A spring-applied brake is opened by a ring-shaped electromagnet, and its coil needs a former: 1320 turns of 0.25 mm enamelled wire, wound on a spindle. The former then drops into a groove in the iron, 32 mm inside, 50 mm outside and 15.5 mm deep from the pole face, and resin fills what is left. An armature closes to the pole face itself, so nothing may stand out of the groove. The leads leave outwards through a 3.6 mm slot in the iron. The coil runs at about 120 °C on 24 V DC. Production is 20,000 brakes a year.

Room for copper decides everything, so the walls are as thin as I dare mould: 0.85 mm in the middle of the tube and 0.8 mm where the cheeks are thinnest. PBT with 30% glass fibre stands 120 °C and the pull of the winding.

It is 49.8 mm across and 32.2 mm in the bore, so it drops in with 0.1 mm of play all round. At 15.2 mm long it lies 0.3 mm below the pole face, clear of the armature. Between the cheeks 13.1 mm are left, enough for 44 turns a layer in 30 layers.

The mould parts through the axis. Each cheek thickens from 0.8 to 1.04 mm toward that plane, so the halves release. The bore is formed by two cores that meet in the middle, with 0.55° of draft.

The gate sits on a flat, 0.5 mm under the rim. Its stub then has 0.6 mm of room to the groove's wall and can't jam there.

CAD program (build123d, mm):

```python
"""Brake bobbin."""

from math import radians, tan
from build123d import *

BOBBIN_WALL = 0.8
TUBE_WALL = 0.85
COIL_BORE = 32
COIL_D = 50
COIL_DEPTH = 15.5
COIL_SUNK = 0.3
SPOOL_PLAY = 0.1
SPOOL_DRAFT = 0.55
GATE_SUNK = 0.5  # the bobbin's gate lies on a flat, so that its vestige stays within the rim


def lean(height, draft):
    return height * tan(radians(draft))


def cone(diameter, height, draft):
    """A drafted boss or core pin from z = 0, of that diameter at its tip."""
    with BuildPart() as pin:
        Cone(diameter / 2 + lean(height, draft), diameter / 2, height, align=(Align.CENTER, Align.CENTER, Align.MIN))
    return pin.part


SPOOL_L, SPOOL_D, SPOOL_BORE = COIL_DEPTH - COIL_SUNK, COIL_D - 2 * SPOOL_PLAY, COIL_BORE + 2 * SPOOL_PLAY
SPOOL_CHEEK = BOBBIN_WALL + lean(SPOOL_D / 2, SPOOL_DRAFT)  # thickest at the mould's parting

with BuildPart() as bobbin:
    for face, way in ((0, 1), (SPOOL_L, -1)):
        rim, root = face + way * BOBBIN_WALL, face + way * SPOOL_CHEEK
        with BuildSketch(Plane.YZ):
            Polygon((-SPOOL_D / 2, face), (-SPOOL_D / 2, rim), (0, root), (SPOOL_D / 2, rim), (SPOOL_D / 2, face), align=None)
        extrude(amount=SPOOL_D / 2, both=True)
    Cylinder(SPOOL_D / 2, 2 * SPOOL_L, mode=Mode.INTERSECT)
    Cylinder(SPOOL_BORE / 2 + TUBE_WALL, SPOOL_L, align=(Align.CENTER, Align.CENTER, Align.MIN))
    # The gate's flat, drafted both ways from the parting
    flat, reach = SPOOL_D / 2 - GATE_SUNK, SPOOL_D / 4
    with BuildSketch():
        Polygon((flat, 0), (flat - lean(reach, 1), -reach), (SPOOL_D, 0), (flat - lean(reach, 1), reach), align=None)
    extrude(amount=SPOOL_L, mode=Mode.SUBTRACT)
    # Two cores meet in the middle of the bore
    with Locations(Pos(0, 0, 0), Location((0, 0, SPOOL_L), (180, 0, 0))):
        add(cone(SPOOL_BORE, SPOOL_L / 2, SPOOL_DRAFT), mode=Mode.SUBTRACT)

result = bobbin.part
```
